A single-phase motor starts through two silver contacts, shut at rest and open once it has run up; this part carries the moving one, and we need 20,000 a year. Measured from the shaft's axis and the contact plate's face, the plate has two 3.2 mm holes 45 mm to one side, 5 mm either side of the centreline, with a lead to be soldered beside them, 20 mm off that line; 43 mm to the other side, the 1 mm high moving button meets the fixed one at a height of 1.6 mm. A collar turning with the 31 mm shaft has an end face 62 mm across, which stands at 4.7 mm at rest and then draws back 4 mm, whereupon the contacts must part by about 2 mm and nothing may rub, while during each start they press with about 2 N and carry some 22 A inside the hot, closed motor.

The leaf has to be spring, conductor and solder tag in one, so I blank it from 0.6 mm phosphor bronze and bend it on a multi-slide.

A ring 7 mm wide runs round the shaft, with a 54 mm hole. The collar presses on 4 mm of it on either side, so its push doesn't twist the leaf. The leaf rises 6° from its root to a crown level with the axis, then falls 2° to the contact. Without the crown, a sloping ring would meet the collar at one edge and tip it.

Root and crown are bent 4° and 5° further than they sit. Once free, the crown rises 39.2 x (sin 10° - sin 6°) = 2.7 mm. The collar retreats 4 mm, which leaves 1.3 mm between them, and the contacts part by about 2 mm. The contact force is an estimate, to be tested.

The solder tag is at least 6 mm wide: 22 A / 3.6 mm² = 6 A/mm², only during starts.

The model, in build123d:

```python
"""Contact leaf. Crowned across its ring, where the collar bears. Free, the crown stands 2.7 higher: 0.8 of that shuts the contacts, and 1.9 presses them with 2 N."""

import math
from build123d import *

DRAFT = 1.5
SWITCH_HOLE = 54
LEAF_T = 0.6
LEAF_BEND = 3
LEAF_ROOT = -39
LEAF_FALL = 2
CONTACT_Y = 43
CONTACT_H = 1
TAG_Z = 20
LEAF_RISE = LEAF_T + 2 * CONTACT_H
LEAF_CROWN = LEAF_RISE + CONTACT_Y * math.tan(math.radians(LEAF_FALL))
LEAF_RIVETS = [(LEAF_ROOT - 6, 5), (LEAF_ROOT - 6, -5)]


def lean(depth, angle=DRAFT):
    return depth * math.tan(math.radians(angle))


def both_sides(points):
    """The points and their mirror images in the first axis."""
    return points + [(p[0], -p[1], *p[2:]) for p in reversed(points)]


def outline(points):
    """A polygon; a third number rounds that corner."""
    with BuildSketch() as s:
        with BuildLine():
            Polyline([p[:2] for p in points], close=True)
        make_face()
        for p in points:
            if len(p) > 2:
                fillet(s.vertices().sort_by_distance((*p[:2], 0))[0], p[2])
    return s.face()


def prism(points, plane, amount, taper=0):
    """An outline drawn out from a plane; with a taper it narrows on its way."""
    with BuildPart() as p:
        with BuildSketch(plane):
            add(outline(points))
        extrude(amount=amount, dir=plane.z_dir)
        if taper:
            draft([f for f in p.faces() if abs(f.normal_at().dot(plane.z_dir)) < 0.5], plane, taper if amount > 0 else -taper)
    return p.part


def leaf_plan(root=LEAF_ROOT):
    """Root with its solder tag, a ring round the shaft, and tongue."""
    with BuildSketch() as s:
        Circle(SWITCH_HOLE / 2 + 7)
        add(outline([(root - 11, -10, 1), (0, -10), (0, 10), (root - 3, 10, 1), (root - 3, TAG_Z + 3, 1), (root - 9, TAG_Z + 3, 1), (root - 11, 10)]))
        add(outline(both_sides([(28, 8), (CONTACT_Y + 4, 4, 2)])))
        Circle(SWITCH_HOLE / 2, mode=Mode.SUBTRACT)
        with Locations(Pos(root - LEAF_ROOT, 0)), Locations(LEAF_RIVETS):
            Circle(1.6, mode=Mode.SUBTRACT)
    return s.face()


under = [(-60, 0), (LEAF_ROOT, 0, LEAF_BEND), (0, LEAF_CROWN, LEAF_BEND), (60, LEAF_CROWN - lean(60, LEAF_FALL))]
side = under + [(y, z + LEAF_T, *r) for y, z, *r in reversed(under)]
with BuildPart() as p:
    extrude(leaf_plan(), 6, dir=(0, 0, 1))
    add(prism(side, Plane.XZ.offset(-40), 80), mode=Mode.INTERSECT)

result = p.part
```
